Design the body of a battery housing for an outdoor cleaning robot, 100 a year. It holds a lithium-ion pack of 64 x 84 x 260 mm and 2.15 kg, its long edges rounded to 14 mm, which must be cushioned all round. The housing lies along the top of a beam 38.1 mm wide. Two M6 bolts come up through the beam, 304 mm apart and equally far from the housing's middle, on a line 25 mm to one side of its centre line. Both ends are open for separate closures, each drawn on a gasket by four M4 screws, and each end needs 40 mm beyond the pack for leads. Sun, dust and rain must stay out, also at the bolts.

A closed tube with screw bosses in its corners is a natural extrusion. One die gives walls and bosses without a seam that could leak. I use 6063-T6, sawn to 260 + 2 x 40 = 340 mm and powder coated.

The section is 88 x 108 mm with a 1.5 mm wall, which leaves 10.5 mm round the pack. That space takes foam, and it also clears the closed blind nuts that I press into the floor, in wet sealant, for the M6 bolts. They stand 9.5 mm high, so the pack slides in over them. Their two 8.7 mm holes are the only ones in the walls.

Each corner has a 9 mm boss, tapped M4 and 12 mm deep from both ends, at 78 x 98 mm. The outside corners have a 5 mm radius.

The part in build123d (millimetres):

```python
"""Battery case, with its middle at the origin: z runs along it, and the floor that lies on the beam faces +y."""

from functools import cache
from build123d import *

CLINCH_HOLE = {4: 5.4, 6: 8.7}  # self-clinching nuts
TAP_DRILL = {3: 2.5, 4: 3.3, 5: 4.2, 6: 5, 8: 6.8}
THREAD_RUN_OUT = 4
DRILL_POINT = 0.6
MODULE_L = 1257
MIDDLE_GAP = 30
EDGE_X = MODULE_L + MIDDLE_GAP / 2
SIDE_D = 90
BEAM_W = 38.1
BEAM_X = EDGE_X + SIDE_D / 2
BEAM_IN = BEAM_X - BEAM_W / 2
PORT_DEPTH = 12
CASE_W = 88
CASE_H = 108
CASE_L = 340
CASE_WALL = 1.5
CASE_R = 5
CASE_PITCH = 304
CASE_X = BEAM_IN + CASE_W / 2


def half_section(points):
    """A closed outline of (radius, height), to revolve about z."""
    with BuildSketch(Plane.XZ) as section:
        Polygon(*points, align=None)
    return section.sketch


@cache
def tapped_port(size, depth):
    """A blind thread that goes in along +z, with its drilled run-out and point."""
    r, end = TAP_DRILL[size] / 2, depth + THREAD_RUN_OUT
    with BuildPart() as port:
        revolve(half_section([(0, 0), (size / 2, 0), (size / 2, depth), (r, depth), (r, end), (0, end + DRILL_POINT * r)]), Axis.Z)
    return port.part


def at_both_ends(points, length):
    return [Location((x, y, s * length / 2), (90 + 90 * s, 0, 0)) for s in (-1, 1) for x, y in points]


def both(*values):
    return [s * v for v in values for s in (-1, 1)]


def corners(w, h):
    return [(x, y) for x in both(w / 2) for y in both(h / 2)]


def rim(w, h, r, wall, boss):
    """A wall with a round screw boss in each corner."""
    with BuildSketch() as section:
        RectangleRounded(w, h, r)
        with BuildSketch(mode=Mode.SUBTRACT) as room:
            Rectangle(w - 2 * wall, h - 2 * wall)
            with GridLocations(w - boss, h - boss, 2, 2):
                Rectangle(boss, boss, mode=Mode.SUBTRACT)
            inside = [v for v in room.vertices() if abs(v.X) < w / 2 - wall - 0.01 and abs(v.Y) < h / 2 - wall - 0.01]
            fillet(inside, min(r, boss - wall - 1.5))
            fillet([v for v in room.vertices() if abs(abs(v.X) - w / 2 + wall) < 0.01 or abs(abs(v.Y) - h / 2 + wall) < 0.01], 1)
    return section.sketch


CASE_PORTS = corners(CASE_W - 2 * CASE_R, CASE_H - 2 * CASE_R)
CASE_NUTS = [(BEAM_X - CASE_X, z) for z in both(CASE_PITCH / 2)]


def case_section():
    return rim(CASE_W, CASE_H, CASE_R, CASE_WALL, 2 * CASE_R - 1)


@cache
def make_battery_case():
    with BuildPart() as case:
        extrude(case_section(), CASE_L / 2, both=True)
        with Locations(*at_both_ends(CASE_PORTS, CASE_L)):
            add(tapped_port(4, PORT_DEPTH), mode=Mode.SUBTRACT)
        with Locations(*[(x, CASE_H / 2, z) for x, z in CASE_NUTS]):
            Cylinder(CLINCH_HOLE[6] / 2, 2 * CASE_WALL, rotation=(90, 0, 0), mode=Mode.SUBTRACT)
    return case.part


result = make_battery_case()
```
